A pair of angular contact bearings carries the foot of a ball screw. Its preload is ground into the rings and appears only when the outer rings are clamped together. The cap does this from above and keeps the grease in.

Take the pair's upper face as zero. The housing's top is at 2 mm, with a 22 mm bore and four M3 threads on a 29 mm circle; it is 37 mm deep and 64 mm wide. The pair may be up to 0.5 mm narrower than nominal and must still be clamped.

The screw passes through with a plain 12 mm collar from 0 to 10 mm. A sealing ring 12 × 18 × 3 mm runs on it, lip toward the bearings. At its lowest the lift comes down to 14 mm.

When the drive stalls at the bottom, the screw pulls up on the cap with 530 N. The unit works in filtered air above a greased bearing. Quantity: 150 a year.

The cap has to press on the bearings and never on the housing. Its spigot is 2.7 mm long where the bearings lie 2 mm deep, so 0.7 mm stays open under the flange. With a pair 0.5 mm too narrow, 0.2 mm is still left and the rings are still clamped.

The spigot is 21.9 mm across, an easy fit in the 22 mm bore, and hollowed to 18 mm for the seal. The remaining ring, about 2 mm wide, bears on the outer race only. Above the seal a 1.5 mm wall with a 13 mm bore leaves 0.5 mm round the collar.

The flange is 36 mm across and 4 mm thick. Four M3 screws share the pull, 530 / 4 = 133 N each. With their heads the cap reaches 9.7 mm, below the lift.

I turn it from 303 stainless, which cuts cleanly and needs no coating in the seal's seat. Spigot, flange face and seat are turned in one chucking, so they run true.

The part in build123d (millimetres):

```python
"""Bearing cap. Clamps the outer rings of the face-to-face pair together, which gives it the preload that is ground into it, and holds the upper seal.
z = 0 is the underside of the flange, 2.7 mm above the upper face of the pair."""

import math
from typing import NamedTuple
from build123d import *

UP, DOWN, LEFT, RIGHT, FRONT, BACK = (0, 0, 1), (0, 0, -1), (-1, 0, 0), (1, 0, 0), (0, -1, 0), (0, 1, 0)
SIDES = (-1, 1)
ON = (Align.CENTER, Align.CENTER, Align.MIN)
CLEARANCE = {3: 3.4, 4: 4.5, 5: 5.5, 6: 6.6}
COUNTERBORE = {3: 6.5, 4: 8, 5: 10, 6: 11}
WASHER = {3: (7, 3.2, 0.5), 4: (9, 4.3, 0.8), 5: (10, 5.3, 1)}  # ISO 7089: outside, bore, thickness
toothed_t = 0.4
stroke = 260
thin_sheet, sheet = 1, 1.5
small_break = 0.3
slip = 0.1
base_w, base_t = 205, 12
prong_out = 57
column_y = 71
column_t = 15
column_top = 435
column_back = column_y + column_t
ear_z = 406
column_rib_x, column_rib_t, column_rib_d = 64, 12, 54
column_side, rear_y = column_rib_x + column_rib_t / 2, column_back + column_rib_d
top_plate_t = 12
top_plate_float = 0.8  # each way on its screws, to set the ball screw parallel to the rails
column_mid = column_y + column_t / 2
column_screw_x, column_screw_ys, column_screw_zs = 38, (100, 128), range(40, 401, 120)
top_screw_x, top_screw_y = 45, 120
rail_x, block_holes = 77.5, 20
rail_l = 420
rail_z = 14
rail_end = 10
rail_pitch = 25
rail_grip = 3.5
shoulder = 2
rail_y = column_y + shoulder
block_zs = (315, 395)
axis_y = 105
screw_bearing = (8, 22, 7, 12.5)
housing_z = 66
housing_h = 21
housing_lip = 5
shim_t = 0.5  # in front of the housing; picked from 0.3 to 0.8 at assembly, to bring the screw's foot under the nut
housing_front = column_back + shim_t
housing_d = 2 * (axis_y - housing_front)
housing_screw_x = 24
housing_grip = 24
cap_d = 36
cap_t = 4
cap_circle = 29
seal_d = 18
seal_wall = 1.5
seal_wall_bore = 13
fixed_z = housing_z + housing_lip
screw_shoulder_z = fixed_z + 2 * screw_bearing[2]
cap_gap = 0.7  # under the flange, so that the spigot clamps two outer rings that are each 0.25 under size
cap_z = housing_z + housing_h + cap_gap
cap_spigot = cap_z - screw_shoulder_z
nut_z = 376
flange_t = 10
flange_circle = 32
nut_bracket_screw_x, nut_bracket_screw_zs = 15, (386, 402)
brake_h = 14
brake_circle = 42
brake_z = column_top + top_plate_t
dust_cap_h = 25
dust_cap_circle = 58
motor_y = 18
stand_w = 78
stand_d = 46
stand_top = 116
motor_plate_t = 5
leg_t = 8
foot_t = 6
leg_x, motor_plate_z = (stand_w - leg_t) / 2, stand_top - motor_plate_t
foot_screw_x, stand_screw_y = 44, 16.5
stand_front = motor_y - stand_d / 2
stand_cover_zs = (34, 100)
liner_screw_x = 76
liner_screw_ys = (14, 32)
neck_h = 11
motor_z = stand_top + neck_h
motor_circle = 22
shaft_block_screw_y = 14
shaft_block_screw_z = 70
well_z = 83
retainer_screw_x = 13
frame_w, frame_t, frame_y, frame_top = 190, 15, 45, 765
frame_back, frame_mid = frame_y + frame_t, frame_y + frame_t / 2
frame_rib_screw_zs = range(355, 736, 95)
shield_x = 67.5
shield_zs = (432, 565, 698)
flag_z = 338
flag_h = 28
flag_screw_zs = (368, 392)
sub_plate_screw_xs = (69, 87)
sub_plate_screw_y = 30
level_r = 114
level_angles = (270, 30, 150)
level_l = 35
level_head = 6.4
pull_sunk = 5  # a pull screw inside each levelling screw draws the platform onto it
seat_floor = 2
platform_t = 8
platform_z = 790
platform_top = platform_z + platform_t
apron_screw_x, apron_screw_ys = 98, (0, 92)
guide_h = 10
h_bar_w = 5
groove_play = 0.05
groove_adjust, guide_adjust = 0.5, 0.75  # each way
guide_front_screw, guide_rear_screw, guide_front_grip = (79, -12), (80, 12), 5
groove_w = h_bar_w + groove_play
centre_screw_x, centre_screw_y, centre_grip = 18, 6, 3.5  # y: from the groove's flank
centre_recess = 1.5
button_x = 35
holder_h = 23
holder_screw_y = 13
sensor_t = 7
sensor_holes = 19
sensor_hole_y = 11.5
beam_x, beam_y = (frame_w + sheet) / 2, 94
limit_trip = 1.5  # the limits trip this far beyond the stroke
home_z, bottom_z = flag_z + flag_h, flag_z - stroke
travel_beams = [(-1, home_z, 0), (1, home_z, limit_trip), (1, bottom_z, -limit_trip)]  # side, height, setting: home, upper limit, lower limit
ledge_t = 5
ledge_screws = (12.5, 20.5)
bar_x = 147
bar_y = 127.5
bar_w = 20
bar_z1 = 762
standoff_zs = (319, 399)
top_block_h = 43
top_block_screw_y = 6
ear_screw_y = 79
skirt_screw_ys, skirt_screw_z = (36, ear_screw_y), 7
rear_cover_zs = (40, 230, 420)
bracket_w = 2 * (prong_out + sheet)
bracket_y = -22
opening_zs = ((33, 93), (115, 187))
bracket_screw_ys = (-14, -3)
amplifier_z = 222.5
amplifier_holes = (-2, 16)
post_y = -14
post_z = 120
post_l = 31.5
post_end = bracket_w / 2 + post_l
p_clip_t = 2
lug_x = -60
lug_y = 26
lug_t = 0.8
table_lug_x, table_lug_y = 8, 146
small_ferrite_d = 19
case_rounding = 0.4
front_ferrite_y = -122
tie_ear_y = 9
tie_ear_t = 2
board_t = 1.6
board_holes = 90
guard_t = 2
pillar_l = 15
board_z = 15  # the height of its feet
board_x, board_reach, board_turn = 4, 55, 39  # reach: from the sill that it lies on to its middle
board_top = board_z + board_t
guard_z = board_top + pillar_l
board_earth = (17, -14)
cap_at = Pos(0, axis_y, cap_z)
centre_bars_at = [Pos(0, axis_y + s * groove_w / 2, platform_top) * Rot(Z=90 - 90 * s) for s in SIDES]
earth_at = Pos(lug_x, lug_y, base_t) * Rot(Z=-90)
table_earth_at = Pos(table_lug_x, table_lug_y, platform_z) * Rot(X=180)
bracket_tie_at = Pos(-bracket_w / 2, post_y + tie_ear_y, post_z) * Rot(Y=-90)
bracket_nut_at = bracket_tie_at * Pos(0, -tie_ear_y, -sheet) * Rot(X=180)
sill_z, case_r = opening_zs[0][0], case_rounding * small_ferrite_d
board_run, board_rise = bracket_y - (front_ferrite_y - small_ferrite_d / 2 + case_r), sill_z - (small_ferrite_d - case_r)
board_lean = math.degrees(math.atan2(board_rise, board_run) - math.asin(case_r / math.hypot(board_run, board_rise)))
board_at = Pos(board_x, bracket_y, sill_z) * Rot(X=board_lean) * Pos(0, -board_reach, -board_z) * Rot(Z=board_turn)
board_earth_at = board_at * Pos(*board_earth, board_z) * Rot(X=180)
board_nut_at = board_earth_at * Pos(Z=2 * lug_t + toothed_t)


def facing(point, way):
    """A place whose z axis points along way."""
    return Location(Plane(origin=point, z_dir=way))


def circle_of(y, z, diameter, angles):
    return [(diameter / 2 * math.cos(math.radians(a)), y + diameter / 2 * math.sin(math.radians(a)), z) for a in angles]


def row(way, points):
    return [facing(p, way) for p in points]


def pairs(way, points):
    """Each point and its mirror image across x = 0, the left ones first."""
    return [facing((s * x, y, z), (s * way[0], way[1], way[2])) for s in SIDES for x, y, z in points]


class Screws(NamedTuple):
    """A screwed joint. The places lie on the tapped face and point toward the heads; grip lies under a head, sunk is its counterbore.
    With adjust, the holes let the piece be set so far each way."""
    standard: str
    m: int
    length: int
    places: list
    grip: float
    sunk: float = 0
    adjust: float = 0

    @property
    def clearance(self):
        return self.m + 2 * self.adjust if self.adjust else CLEARANCE[self.m]

    @property
    def heads(self):
        return [place * Pos(Z=self.grip) for place in self.places]


CAP, BUTTON = "ISO4762", "ISO7380"
DIAGONALS = (45, 135, 225, 315)
rail_holes = range(rail_end, rail_l, rail_pitch)
block_pattern = [(u * block_holes / 2, v * block_holes / 2) for u in SIDES for v in SIDES]
board_pattern = [(u * board_holes / 2, v * board_holes / 2) for u in SIDES for v in SIDES]
travel_sensors_at = [Pos(s * beam_x, beam_y, z + setting - sensor_t / 2) for s, z, setting in travel_beams]
seats_at = [Pos(p) for p in circle_of(axis_y, platform_z, 2 * level_r, level_angles)]
post_at = Pos(bracket_w / 2, post_y, post_z) * Rot(Y=90)
screws = {
    "Column screw": Screws(CAP, 5, 16, pairs(DOWN, [(column_screw_x, column_mid, base_t), *[(column_rib_x, y, base_t) for y in (column_mid, *column_screw_ys)]]), 6, 6),
    "Column rib screw": Screws(CAP, 5, 20, pairs(FRONT, [(column_rib_x, column_back, z) for z in column_screw_zs]), 9, 6),
    "Top plate screw": Screws(CAP, 5, 25, pairs(UP, [(top_screw_x, column_mid, column_top), (column_rib_x, top_screw_y, column_top)]),
                              top_plate_t + WASHER[5][2], adjust=top_plate_float),
    "Rail screw": Screws(CAP, 3, 10, pairs(FRONT, [(rail_x, rail_y, rail_z + z) for z in rail_holes]), rail_grip),
    "Housing screw": Screws(CAP, 6, 35, pairs(BACK, [(housing_screw_x, column_back, housing_z + housing_h / 2)]), housing_grip, shim_t + housing_d - housing_grip),
    "Cap screw": Screws(CAP, 3, 10, row(UP, circle_of(axis_y, housing_z + housing_h, cap_circle, DIAGONALS)), cap_gap + cap_t),
    "Dust cap screw": Screws(CAP, 3, 30, row(UP, circle_of(axis_y, brake_z, dust_cap_circle, DIAGONALS)), dust_cap_h),
    "Ball nut screw": Screws(CAP, 4, 20, row(DOWN, circle_of(axis_y, nut_z, flange_circle, (30, 150, 210, 330))), flange_t),
    "Brake screw": Screws(CAP, 3, 20, row(UP, circle_of(axis_y, brake_z, brake_circle, (30, 150, 270))), brake_h),
    "Foot screw": Screws(CAP, 4, 16, pairs(UP, [(foot_screw_x, motor_y + s * stand_screw_y, base_t) for s in SIDES]), foot_t + WASHER[4][2]),
    "Shaft block screw": Screws(CAP, 4, 12, pairs(RIGHT, [(leg_x - leg_t / 2, motor_y + s * shaft_block_screw_y, shaft_block_screw_z) for s in SIDES]), 3.5, 4.5),
    "Retainer screw": Screws(BUTTON, 3, 8, pairs(UP, [(retainer_screw_x, motor_y, well_z)]), sheet),
    "Motor plate screw": Screws(CAP, 3, 10, pairs(UP, [(leg_x, motor_y + s * stand_screw_y, motor_plate_z) for s in SIDES]), motor_plate_t + WASHER[3][2]),
    "Motor screw": Screws(CAP, 3, 20, row(DOWN, circle_of(motor_y, motor_z, motor_circle, DIAGONALS)), neck_h + motor_plate_t),
    "Stand cover screw": Screws(BUTTON, 3, 6, pairs(FRONT, [(leg_x, stand_front, z) for z in stand_cover_zs]), thin_sheet),
    "Liner screw": Screws(BUTTON, 3, 8, pairs(UP, [(liner_screw_x, y, base_t) for y in liner_screw_ys]), thin_sheet),
    "Guide block screw": Screws(CAP, 3, 14, pairs(FRONT, [(rail_x + u, frame_back, z + v) for z in block_zs for u, v in block_pattern]), 11, 4),
    "Nut bracket screw": Screws(CAP, 4, 20, pairs(FRONT, [(nut_bracket_screw_x, frame_back, z) for z in nut_bracket_screw_zs]), 10.5, 4.5),
    "Frame rib screw": Screws(CAP, 4, 20, pairs(BACK, [(rail_x, frame_y, z) for z in frame_rib_screw_zs]), 10.5, 4.5),
    "Shield screw": Screws(BUTTON, 3, 8, pairs(BACK, [(shield_x, frame_back, z) for z in shield_zs]), thin_sheet),
    "Flag screw": Screws(CAP, 4, 8, pairs(RIGHT, [(frame_w / 2, frame_mid, z) for z in flag_screw_zs]), sheet),
    "Sub-plate screw": Screws(CAP, 5, 16, pairs(UP, [*[(x, frame_mid, frame_top) for x in sub_plate_screw_xs], (rail_x, sub_plate_screw_y, frame_top)]), 6, 6),
    "Pull screw": Screws(CAP, 4, 45, row(DOWN, [at.position for at in seats_at]), seat_floor + level_l + level_head - pull_sunk, pull_sunk),
    "Apron screw": Screws(BUTTON, 4, 8, pairs(DOWN, [(apron_screw_x, y, platform_z) for y in apron_screw_ys]), thin_sheet),
    "Guide front screw": Screws(CAP, 4, 12, pairs(UP, [(*guide_front_screw, platform_top)]), guide_front_grip + WASHER[4][2], adjust=guide_adjust),
    "Guide rear screw": Screws(BUTTON, 4, 18, pairs(UP, [(*guide_rear_screw, platform_top)]), guide_h + WASHER[4][2], adjust=guide_adjust),
    "Centre bar screw": Screws(BUTTON, 3, 12, [at * Pos(s * centre_screw_x, centre_screw_y, -centre_recess) for at in centre_bars_at for s in SIDES],
                               centre_recess + centre_grip + WASHER[3][2], adjust=groove_adjust),
    "Holder screw": Screws(CAP, 3, 20, row(DOWN, [(button_x + s * sensor_holes / 2, axis_y - holder_screw_y, platform_z) for s in SIDES]), 14, holder_h - 14),
    "Presence sensor screw": Screws(CAP, 3, 12, row(DOWN, [(button_x + s * sensor_holes / 2, axis_y + sensor_hole_y, platform_z - holder_h) for s in SIDES]), sensor_t),
    "Travel sensor screw": Screws(CAP, 3, 12, [at * Pos(s * sensor_holes / 2, sensor_hole_y) for at in travel_sensors_at for s in SIDES], sensor_t),
    "Sensor bracket screw": Screws(CAP, 3, 12, [facing((s * column_side, beam_y + sensor_hole_y, z - sensor_t / 2 - drop), (s, 0, 0))
                                                for s, z, _ in travel_beams for drop in ledge_screws], ledge_t),
    "Side bar screw": Screws(CAP, 6, 25, pairs(RIGHT, [(bar_x - bar_w / 2, bar_y, z) for z in standoff_zs]), 13, 7),
    "Top block screw": Screws(CAP, 4, 40, pairs(UP, [(bar_x, bar_y + s * top_block_screw_y, bar_z1) for s in SIDES]), 30, top_block_h - 30),
    "Front cover screw": Screws(BUTTON, 3, 8, pairs(RIGHT, [(base_w / 2, ear_screw_y, ear_z), *[(base_w / 2, y, skirt_screw_z) for y in skirt_screw_ys]]), sheet),
    "Rear cover screw": Screws(BUTTON, 3, 6, pairs(BACK, [(column_rib_x, rear_y, z) for z in rear_cover_zs]), thin_sheet),
    "Board bracket screw": Screws(CAP, 3, 8, pairs(RIGHT, [(prong_out, y, base_t / 2) for y in bracket_screw_ys]), sheet),
    "Amplifier screw": Screws(BUTTON, 3, 8, row(BACK, [(x, bracket_y, amplifier_z) for x in amplifier_holes]), sheet),
    "Cord post screw": Screws(BUTTON, 3, 8, row(LEFT, [post_at.position]), sheet),
    "Cord clip screw": Screws(BUTTON, 3, 8, row(RIGHT, [(post_end, post_y, post_z)]), p_clip_t),
    "Bracket tie screw": Screws(BUTTON, 3, 8, [bracket_nut_at * Rot(X=180)], sheet + tie_ear_t),
    "Earth screw": Screws(CAP, 3, 8, [earth_at], toothed_t + lug_t),  # its seat and thread are masked in anodising
    "Table earth screw": Screws(CAP, 3, 8, [table_earth_at], toothed_t + lug_t),  # masked likewise
    "Board earth screw": Screws(BUTTON, 3, 8, [board_nut_at * Rot(X=180)], board_t + 2 * lug_t + toothed_t),
    "Board screw": Screws(BUTTON, 3, 6, [board_at * Pos(x, y) * Rot(X=180) for x, y in board_pattern], 0),  # kept in its feet while the board is off the bracket
    "Guard screw": Screws(BUTTON, 3, 6, [board_at * Pos(x, y, guard_z) for x, y in board_pattern], guard_t),
}


def rod(diameter, z0, z1, mode=Mode.ADD):
    with Locations((0, 0, z0)):
        Cylinder(diameter / 2, z1 - z0, align=ON, mode=mode)


def bore(diameter, z0, z1):
    rod(diameter, z0, z1, Mode.SUBTRACT)


def clear_holes(at, *joints):
    """The clearance holes and counterbores of those joints, in a piece that stands at at."""
    for joint in map(screws.get, joints):
        with Locations([at.inverse() * place for place in joint.places]):
            bore(joint.clearance, 0, joint.grip)
            if joint.sunk:
                bore(COUNTERBORE[joint.m], joint.grip, joint.grip + joint.sunk)


def rim(builder, end, axis=Axis.Z):
    """The outer edges of the first (0) or last (-1) face along an axis."""
    return builder.faces().filter_by(axis).sort_by(axis)[end].outer_wire().edges()


def mouth(builder, diameter, z):
    """The round edge of that diameter at that height."""
    return [e for e in builder.edges().filter_by(GeomType.CIRCLE) if abs(e.radius - diameter / 2) < 1e-4 and abs(e.arc_center.Z - z) < 1e-4]


with BuildPart() as part:
    rod(cap_d, 0, cap_t)
    rod(screw_bearing[1] - slip, -cap_spigot, 0)
    chamfer(rim(part, 0) + rim(part, -1), small_break)
    bore(seal_wall_bore, -cap_spigot, cap_t)
    bore(seal_d, -cap_spigot, cap_t - seal_wall)  # H8, for the upper sealing ring
    chamfer(mouth(part, seal_d, -cap_spigot), small_break)
    clear_holes(cap_at, "Cap screw")

result = part.part
```
